On a motor controller board, twelve transistors in two rows at x = ±14.2 mm from the board's centre give off about 5 W together when all four motors draw 30 A, and a plate must even that heat out and pass it to the air. It rests on two soft heat-conducting pads, 3.3 x 23 mm, one on each row; rubber grommets 6.6 mm across stand at (±15.25, ±15.25), live motor pads are centred at x = ±20.1, and a socket hangs 1.9 mm above the soft pads. The craft needs 1,500 a year and counts every gram.

With 1.9 mm of height there is no room for fins, so this is a flat plate: 0.8 mm aluminium, laser-cut, tumbled to take off the burrs and anodised. It weighs about 1.35 g and leaves 1.1 mm under the socket.

It is 31.7 mm wide, just to the outer edges of the two pads, so all twelve transistors are covered and its edge stays 4.25 mm from the centres of the live motor pads.

It must not creep toward those pads if the adhesive lets go. Its four corners therefore reach out between the grommets, with hollows cut 0.25 mm clear of them, and the grommets hold it in place without a screw. Four slots, 15 x 2 mm, run through the middle. They run from row to row at 4.5 mm pitch, along the heat's way, and leave it 15 of the plate's 23 mm. Laid along the rows they would weigh the same, but lie across its way and leave it only 8 mm.

The model, in CadQuery:

```python
"""Heat spreader."""

import cadquery as cq

PLAY = 0.25
STACK = 30.5  # standard flight stack pattern
GROMMET_D = 6.6
PHASE_PITCH = 3.9
FET_X = 14.2
FET_SIDE = 3.3
SPREADER_T = 0.8
SPREADER_EAR = (11, 13.3)
CORNERS = {"front right": (-1, -1), "front left": (1, -1), "rear left": (1, 1), "rear right": (-1, 1)}


def four(x, y):
    return [(sx * x, sy * y) for sx, sy in CORNERS.values()]


STACK_HOLES = four(STACK / 2, STACK / 2)


def make_heat_spreader():
    """Its corners nest between the four grommets, which keep it from creeping toward the motor pads"""
    half, end, (ear_x, ear_y) = FET_X + FET_SIDE / 2, 3 * PHASE_PITCH - 0.2, SPREADER_EAR
    notch_y = (end + ear_y) / 2
    return (
        cq.Workplane("XY")
        .rect(2 * half, 2 * ear_y)
        .extrude(SPREADER_T)
        # the ends, set back between the ears
        .pushPoints([(0, -notch_y), (0, notch_y)])
        .rect(2 * ear_x, ear_y - end)
        .cutBlind(SPREADER_T)
        .edges("|Z")
        .filter(lambda e: abs(e.Center().y) < ear_y - 0.1)
        .fillet(0.6)
        .edges("|Z")
        .filter(lambda e: abs(e.Center().y) > ear_y - 0.1 and abs(e.Center().x) < half - 0.1)
        .fillet(0.4)
        .pushPoints(STACK_HOLES)
        .circle(GROMMET_D / 2 + PLAY)
        .cutBlind(SPREADER_T)
        .rarray(1, 4.5, 1, 4)  # from row to row, along the heat's way
        .slot2D(15, 2)
        .cutBlind(SPREADER_T)
    )


result = make_heat_spreader()
```
